Joins a camera pod to the tilt shaft of a robot's head. Left and right pods are mirror images; one part should fit both.

Distances along the shaft from the head's middle:
- Bearing's inner ring ends at 40.5 mm; a lip seal for 18 mm runs from 41 to 45.
- Pod wall from 46 to 49, with an 18.1 mm bore and three countersunk M3 × 10 screws on a 31 mm circle, at 0, 120 and 240 degrees.
- Shaft: 15 mm, ends at 58. It has a flat 7 mm from its axis, from 50.5 to 56.5, at 180 degrees.
- Head's face at 45, with an arc groove at radius 16.5. A 4 mm pin must reach into it to 42.5, through a 4.1 mm hole in the pod's wall, and stop the tilt. It sits at +60 degrees on one side, -60 on the other.
- The camera begins at 62.
- Torque up to 1.8 N m through the shaft, and 7.5 N m from a hand at the stops.
- 400 a year.

Everything lies around one axis, so it is turned, from 6061-T6.

An 18 mm nose starts at 40.6, just clear of the bearing. It runs in the seal and centres the pod's wall. Behind the wall a 40 mm flange fills 49 to 58 mm, short of the camera. The 15.02 mm bore slides on the shaft.

Nine millimetres of flange give an M4 set screw 2.5 mm of metal on each side, pointed at the shaft's flat. They also give the M3 screws 7 mm of thread and the pin a 9 mm seat. At 7.5 N m the pin takes 7.5/0.0165 = 455 N, about 5 mm from its seat. That is some 380 MPa in bending, so the stop has to be tested.

There are two reamed pin seats, at plus and minus 60 degrees. Each hub uses one, and so the same part fits left and right.

The part in CadQuery (millimetres):

```python
"""Pod hub."""

import math
import cadquery as cq

PIN_TIGHT = 0.03  # seats of pressed ISO 2338 pins


def polar(r, angle):
    return r * math.cos(math.radians(angle)), r * math.sin(math.radians(angle))


TILT_SEAL = (18, 24, 4)
TILT_D = 15
TILT_RANGE = (-30, 90)
TILT_PIN = (4, 16)
TILT_PIN_R = 16.5
POD_HUB_SCREWS, POD_SET_SCREW = (31, 3), 53.5  # circle diameter and count; height
TILT_PIN_AT = polar(TILT_PIN_R, 90 - sum(TILT_RANGE) / 2)  # behind and below the tilt axis; each hub has a seat for either side

bottom, shoulder, top = 40.6, 49, 58
neck_r, flange_r, bore_r = TILT_SEAL[0] / 2, 20, (TILT_D + 0.02) / 2
chamfer = 0.3

# Neck, flange and bore with their square edges chamfered
hub = (
    cq.Workplane("XZ")
    .polyline([
        (bore_r + chamfer, bottom),
        (neck_r - chamfer, bottom),
        (neck_r, bottom + chamfer),
        (neck_r, shoulder),
        (flange_r - chamfer, shoulder),
        (flange_r, shoulder + chamfer),
        (flange_r, top - chamfer),
        (flange_r - chamfer, top),
        (bore_r + chamfer, top),
        (bore_r, top - chamfer),
        (bore_r, bottom + chamfer),
    ])
    .close()
    .revolve(360, (0, 0, 0), (0, 1, 0))
)

# Screw holes and pin seats through the flange
hub = (
    hub.faces(">Z").workplane(origin=(0, 0, 0))
    .polarArray(POD_HUB_SCREWS[0] / 2, 0, 360, POD_HUB_SCREWS[1])
    .hole(3)
)
hub = (
    hub.faces(">Z").workplane(origin=(0, 0, 0))
    .pushPoints([(TILT_PIN_AT[0], s * TILT_PIN_AT[1]) for s in (-1, 1)])
    .hole(TILT_PIN[0] - PIN_TIGHT)
)

# Set screw, from the rim into the bore
set_screw = (
    cq.Workplane("YZ", origin=(-flange_r - 1, 0, POD_SET_SCREW))
    .circle(4 / 2)
    .extrude(13.5 + 1)
)

result = hub.cut(set_screw)
```
